The body of a small servo motor holds its stator and joins the two bearing carriers. Positions are from the rear face and the axis, seen from the shaft end, x right, y up.
- Stator stack: 50 long, front end at 59. Four lands 36.06 across, 35.84 between them; a key 1.5 wide reaches radius 18.3 at 31 degrees. Torque 1.4 N m.
- Rear carrier: pilot 35.98; M1.6 screws at (10, 16.7), (-16.7, 10), (-10, -16.7); dowel 1.5 at (16.7, -10), 3.5 deep.
- Front carrier: seats at 69, pilot 34.98 and 3 long; M1.6 screws at (10, 16.7), (-10, -16.7).
- Four M2.5 bolts run the full length at (-10.2, 16.9) and each quarter turn from it.
- M3 mounting screws with 5.5 heads stand in the corners, on a 45 to 46 circle.
- Stay within 40 square.
- 20,000 a year.

Everything except the bores and the small end holes runs the full length, so I extrude the section in 6063-T6 and saw it to 69 mm. One chucking then bores 36 mm up to a shoulder at 59, which stops the stack, and 35 mm beyond it for the front pilot. The lands are 0.06 mm over the bore. At 150 °C the bore grows by about 0.11, so the stack slides in.

At 39 mm across, the wall is 1.5 mm at mid-side. The corner reliefs clear the mounting screws. Their root has a 3.5 mm radius, because a sharp one would leave 0.38 mm to the bore.

A closed 2.8 mm bolt channel would have 1.34 mm of metal towards the bore as extruded, at 34 mm, but only 0.34 mm once that is bored to 36 mm, too thin to stand the cut. Each channel is therefore open through a 1.8 mm slit, and one slit also takes the stack's key. The small threads are 4.5 mm deep, in the corners' free metal.

The part in CadQuery (millimetres):

```python
"""Housing."""

from math import atan2, degrees, hypot, radians, sqrt, tan
import cadquery as cq

BODY_W, CROWN_R = 39, 200
FLANGE_T = 4.5
HOUSING_L = 69
SEAM_AT = -FLANGE_T - HOUSING_L
RELIEF_APEX, RELIEF_LEAN, RELIEF_R = 13, 5, 3.5
LEAD_IN = 0.3
TIE_X, TIE_Y = 10.2, 16.9
TIE_PLACES = [(-TIE_X, TIE_Y), (-TIE_Y, -TIE_X), (TIE_X, -TIE_Y), (TIE_Y, TIE_X)]
TIE_CHANNEL_D = 2.8
TIE_SLIT = 1.8
PITCH = {1.6: 0.35, 2: 0.4, 2.5: 0.45, 3: 0.5}  # ISO coarse threads
TAP_RUN_OUT = 1.2  # drilled beyond the thread
EAR_X = 10
EAR_Y = 16.7
EAR_T = 2.5
*SHIELD_SCREW_PLACES, DOWEL_PLACE = (EAR_X, EAR_Y), (-EAR_Y, EAR_X), (-EAR_X, -EAR_Y), (EAR_Y, -EAR_X)
FLANGE_SCREW_PLACES = SHIELD_SCREW_PLACES[::2]
END_SCREW = 1.6
END_TAP_DEPTH = 4.5
DOWEL_D = 1.5
DOWEL_L = 6
FLANGE_PILOT_D = 35
HOUSING_LEAD_IN_L = 0.5
STATOR_D = 36
STACK_FRONT_AT = -14.5


def lean(height, angle):
    return height * tan(radians(angle))


def turned(outline):
    """A solid of revolution about Z through (diameter, z) points."""
    return (
        cq.Workplane("XZ")
        .polyline([(d / 2, z) for d, z in outline])
        .close()
        .revolve(360, (0, 0, 0), (0, 1, 0))
    )


def drill_point(d):
    return d / 2 / tan(radians(59))


def drilled(d, depth):
    """A blind hole with the drill's point, from z = 0 downward."""
    return turned([(0, 0), (d, 0), (d, -depth), (0, -depth - drill_point(d))])


def tapped(d, depth):
    """A blind tapped hole, from z = 0 downward."""
    core, floor = d - PITCH[d], depth + TAP_RUN_OUT
    return turned([(0, 0), (d, 0), (d, -depth), (core, -depth), (core, -floor), (0, -floor - drill_point(core))])


def flipped(tool):
    return tool.rotate((0, 0, 0), (1, 0, 0), 180)


def crowned_square(width):
    side, inset = width / 2, CROWN_R - width / 2
    corner = (sqrt(2 * CROWN_R**2 - inset**2) - inset) / 2
    return (
        cq.Workplane("XY")
        .moveTo(-corner, -corner)
        .threePointArc((0, -side), (corner, -corner))
        .threePointArc((side, 0), (corner, corner))
        .threePointArc((0, side), (-corner, corner))
        .threePointArc((-side, 0), (-corner, -corner))
        .close()
    )


def housing_blank():
    """Crowned sides, and four reliefs for the mounting screws."""
    reach = BODY_W / 4
    near, far = RELIEF_APEX - lean(reach, RELIEF_LEAN), RELIEF_APEX + reach
    relief = (
        cq.Workplane("XY")
        .polyline([(RELIEF_APEX, RELIEF_APEX), (far, near), (far, far), (near, far)])
        .close()
        .extrude(HOUSING_L)
        .edges("|Z")
        .edges(cq.selectors.NearestToPointSelector((RELIEF_APEX, RELIEF_APEX, HOUSING_L / 2)))
        .fillet(RELIEF_R)
    )
    blank = crowned_square(BODY_W).extrude(HOUSING_L)
    for angle in range(0, 360, 90):
        blank = blank.cut(relief.rotate((0, 0, 0), (0, 0, 1), angle))
    return blank


def housing_extrusion():
    """The extrusion, with four open channels for the tie bolts."""
    extrusion = housing_blank()
    for x, y in TIE_PLACES:
        slit = (
            cq.Workplane("XY")
            .center(0.8 * x, 0.8 * y)
            .slot2D(0.4 * hypot(x, y) + TIE_SLIT, TIE_SLIT, degrees(atan2(y, x)))
            .extrude(HOUSING_L)
        )
        channel = cq.Workplane("XY").center(x, y).circle(TIE_CHANNEL_D / 2).extrude(HOUSING_L)
        extrusion = extrusion.cut(slit).cut(channel)
    return extrusion


def housing_bore():
    """From the rear: a lead-in, one seat for shield and stator up to the shoulder, the flange's seat."""
    shoulder = STACK_FRONT_AT - SEAM_AT
    return [(STATOR_D + 2 * LEAD_IN, 0), (STATOR_D, HOUSING_LEAD_IN_L), (STATOR_D, shoulder), (FLANGE_PILOT_D, shoulder),
            (FLANGE_PILOT_D, HOUSING_L - LEAD_IN), (FLANGE_PILOT_D + 2 * LEAD_IN, HOUSING_L)]


housing = housing_extrusion().cut(turned([(0, 0), *housing_bore(), (0, HOUSING_L)]))
for place in FLANGE_SCREW_PLACES:
    housing = housing.cut(tapped(END_SCREW, END_TAP_DEPTH).translate((*place, HOUSING_L)))
for place in SHIELD_SCREW_PLACES:
    housing = housing.cut(flipped(tapped(END_SCREW, END_TAP_DEPTH)).translate((*place, 0)))
housing = housing.cut(flipped(drilled(DOWEL_D, DOWEL_L - EAR_T)).translate((*DOWEL_PLACE, 0)))

result = housing
```
